When a saw chain breaks it whips round behind the sprocket at up to 28 m/s, and the whole chain weighs 0.65 kg. We want a stop there that catches the loose end before it reaches the guard.

Heights are from the top face of the 15 mm plate that carries the bar, distances from the sprocket's axis. The chain runs 4.5 to 11.5 mm above the plate, and its cutters reach 52 mm from the axis. The sheet guard stands 159 mm away. Straight behind the sprocket, 83 mm from the axis, the plate has an 11 mm hole over an M10 thread in the hub below. The stop moves with the plate as the bar swings. It is oily there, and full of chips. Expect 25 a year, plus spares, since a hit may damage it.

The whole chain at 28 m/s carries about 255 J, and it can arrive from any side. A round post meets it the same way whichever way it comes, and has no edge to hook it or to be lined up.

I make it 40 mm in diameter and 25 mm high. It then covers the chain's path and 13.5 mm above it, where a loose end would climb. Its near side is 63 mm from the axis, 11 mm clear of the running cutters.

An 11 mm bore takes one long M10 screw through post and plate into the hub. The 14.5 mm wall shields the screw from the blow. After a hit, that one screw changes the part.

S355 is right because it dents and does not splinter. The post is turned from bar and drilled in one chucking, with 1 mm chamfers, then zinc-plated.

The model, in FreeCAD:

```python
"""Chain catcher. It stops the whip of a broken chain behind the sprocket.

The z axis is the post's own, 83 mm behind the sprocket's; z = 0 is the top face of the bar's plate.
"""

import FreeCAD as App
import Part
from FreeCAD import Vector

LEAD_IN = 1  # chamfer on turned ends and bores
CLEAR = {4: 4.5, 5: 5.5, 6: 6.6, 8: 9, 10: 11, 12: 13.5, 16: 17.5}  # clearance holes
CATCHER = (40, 25)

d, length = CATCHER
outside = Part.makeCylinder(d / 2, length)
inside = Part.makeCylinder(CLEAR[10] / 2, length)
piece = outside.cut(inside)
piece = piece.makeChamfer(LEAD_IN, [e for e in piece.Edges if isinstance(e.Curve, Part.Circle)])

result = piece
Part.show(result)
```
